This nut drives a positioning table from a greased steel screw: 6.35 mm across, root 4.85 mm, 2 mm lead, right hand, trapezoidal with 15 degree flanks. From its seat on an 8 mm thick bracket, it faces a 10.6 mm bore and two M2.5 screws at 8.5 mm either side of the axis, which reach 4 mm past the seat. A ledge on the bracket, 7.8 mm above the axis, must keep it from turning. The nut travels in a channel of the table's base, 29 mm wide, whose floor lies 8 mm below the axis. On the side away from the bracket a spring, 13.4 mm outside and 10.6 mm inside, presses with 53 N. There a second, floating nut stands 0.5 to 1.5 mm off and must be kept from turning by two dogs, 3.1 mm wide, 2.5 mm long and 10.2 mm across. Thrust is 45 N at 1,200 rpm, and 500 N at a stall. Yearly need: 500.

Thrust and spring add up to 98 N on one set of flanks, which slide at 0.36 m/s. Phosphor bronze runs well on greased steel. With 12 mm of thread, less what the slot removes, about 58 mm² of flank bears 1.7 MPa.

Tail, flange and thread are turned in one chucking, so the seat is square to the thread. The 10 mm tail sits in the bracket's bore with 0.3 mm all round. The flange is 22 mm across and 4 mm thick, the full reach of the M2.5 screws. Two flats 15 mm apart are milled on it: one lies 0.3 mm under the ledge, and the other clears the channel's floor by 0.5 mm, where the full round would foul it by 3 mm.

A slot 3.2 mm wide and 2.5 mm deep crosses the flange for the dogs. It runs between the two screw holes, so the metal that carries their pull keeps its full thickness. The thread has 0.06 mm of axial play.

The model, in CadQuery:

```python
"""Nut. Along z, with +y up; origin in the flange's face that lies against the bracket."""

import math
import cadquery as cq

LEAD_IN = 0.3  # chamfer of the flange; the tail's end has twice as much
SIDE = 80
OFFSET = -10  # the table is drawn this far from mid-travel
BRACKET_X = 7
LEAD = 2
ROOT_D = 4.85
FLANK = 15
GROOVE_TIP = 0.8  # width of the screw's groove at its root
NUT_D, NUT_AF, NUT_T = 22, 15, 4  # the flange
NUT_TAIL_D, NUT_TAIL_L = 10, 8
NUT_TAP, NUT_SCREW_Y = 2.5, 8.5
NUT_MINOR, NUT_MAJOR, NUT_PLAY, FILM = 5.2, 6.7, 0.06, 0.005  # play along the screw, and grease on the flank that bears
NUT_TIP = LEAD - GROOVE_TIP - (NUT_MAJOR - ROOT_D) * math.tan(math.radians(FLANK)) + NUT_PLAY
DOG_L = 2.5
DOG_SLOT = 3.2
BRACKET_T = 8
BEARING_X = 6  # from the end of the table's base to a shoulder on the screw; it only sets where the nut's thread starts
HOUSING_X = SIDE / 2
SHOULDER_X = HOUSING_X + BEARING_X
NUT_X = OFFSET + BRACKET_X + BRACKET_T / 2


def turned(outline):
    """A solid of revolution about z, from its outline as (diameter, z)."""
    return cq.Workplane("XZ").polyline([(d / 2, z) for d, z in outline]).close().revolve(360, (0, 0, 0), (0, 1, 0))


def thread_turn(d_tip, d_open, tip):
    """One turn of a trapezoidal groove that is tip wide at d_tip and opens toward d_open; it starts on +x at z = 0."""
    wide = tip / 2 + abs(d_open - d_tip) / 2 * math.tan(math.radians(FLANK))
    corners = [(d_tip / 2, 0, -tip / 2), (d_open / 2, 0, -wide), (d_open / 2, 0, wide), (d_tip / 2, 0, tip / 2)]
    profile = cq.Wire.makePolygon([cq.Vector(*p) for p in corners], close=True)
    helix = cq.Wire.makeHelix(LEAD, LEAD, d_tip / 2)
    return cq.Solid.sweep(profile, [], helix, True, True)


NUT_HOLES = [(s * NUT_SCREW_Y, 0) for s in (-1, 1)]
NUT_OUTLINE = [  # (diameter, z), from the tail's end to the spring's seat
    (NUT_TAIL_D - 4 * LEAD_IN, -NUT_TAIL_L), (NUT_TAIL_D, 2 * LEAD_IN - NUT_TAIL_L), (NUT_TAIL_D, 0), (NUT_D - 2 * LEAD_IN, 0), (NUT_D, LEAD_IN), (NUT_D, NUT_T)]
NUT_PHASE = (SHOULDER_X - NUT_X + LEAD / 2 - NUT_PLAY / 2 + FILM) % LEAD


def nut_grooves(phase, start, end):
    """The turns of a nut's thread from z = start to end."""
    groove = thread_turn(NUT_MAJOR, NUT_MINOR - 0.2, NUT_TIP)
    return [groove.moved(cq.Location((0, 0, phase + k * LEAD))) for k in range(math.floor((start - phase) / LEAD - 0.5), math.ceil((end - phase) / LEAD + 0.5))]


nut = turned([*NUT_OUTLINE, (NUT_MINOR, NUT_T), (NUT_MINOR, -NUT_TAIL_L)])
for groove in nut_grooves(NUT_PHASE, -NUT_TAIL_L, NUT_T):
    nut = nut.cut(cq.Workplane(obj=groove))

flats_and_holes = (
    cq.Workplane("XY")
    .pushPoints([(0, s * (NUT_AF + NUT_D) / 2) for s in (-1, 1)])
    .rect(NUT_D, NUT_D)
    .pushPoints(NUT_HOLES)
    .circle(NUT_TAP / 2)
    .extrude(NUT_T)
)
nut = nut.cut(flats_and_holes)

# slot for the dogs
nut = nut.cut(cq.Workplane("XY", origin=(0, 0, NUT_T)).rect(DOG_SLOT, NUT_D).extrude(-DOG_L))

result = nut
```
